On a model sailboat's boom, a 5 mm carbon tube, a thin cord pulls the sail's corner aft. It needs a guide at two places, 185 and 375 mm from the mast, the second 5 mm from the boom's end. The cord is 0.5 mm braid with a tension of about 4 N. It comes down from the sail's corner, turns forward at the aft guide and runs along the boom through a loose adjuster to the forward guide, where it doubles back and ends at the adjuster. The two legs there share the 4 N, so the forward guide takes 4 N along the boom. The aft guide takes about 5.5 N along the boom, and 6.7 N in all. At the forward place the sail's foot passes only 7 mm above the boom's axis and must swing across freely. One design should serve both places. That makes 120 pieces a year, used in sun and spray.

A ring round the boom with one small eye does the job, and it can be turned to any side before it is glued. Aft, the eye points up toward the sail's corner. Forward, it points sideways: the eye reaches 6.9 mm from the axis, which would rub the sail's foot, while the ring reaches only 3.9 mm.

The ring is 10 mm long with a 5.3 mm bore. That gives about 157 mm² of glue on the tube, so 6.7 N is a small load. The eye is a 2 mm hole, 4.8 mm from the axis and parallel to the boom like the cord between the guides, with about 1.1 mm of wall between the hole and the bore. At each guide the cord leaves one end of the eye and bends back round its wall, over the hole's rim and then the eye's outer edge. Both are drawn sharp and would chafe the braid, so at that end both are rounded by about 0.3 mm with a small file before the ring is glued.

It is printed in PLA, standing on end. Both holes are then upright and come out round, and the whole piece is one constant outline without overhangs.

CAD program (CadQuery, mm):

```python
"""Boom fitting."""

import cadquery as cq

GLUE = 0.15
BOOM_D = 5
FITTING_L = 10
FITTING_EYE = 4.8
CORD_HOLE = 2

eye = (
    cq.Workplane("XY")
    .center(FITTING_EYE / 2, 0)
    .slot2D(FITTING_EYE + 4.2, 4.2)
    .extrude(FITTING_L / 2, both=True)
)

fitting = (
    cq.Workplane("XY")
    .circle(BOOM_D / 2 + 1.4)
    .extrude(FITTING_L / 2, both=True)
    .union(eye)
    .faces(">Z")
    .workplane(origin=(0, 0, 0))
    .hole(BOOM_D + 2 * GLUE)
    .pushPoints([(FITTING_EYE, 0)])
    .hole(CORD_HOLE)
)

result = fitting
```
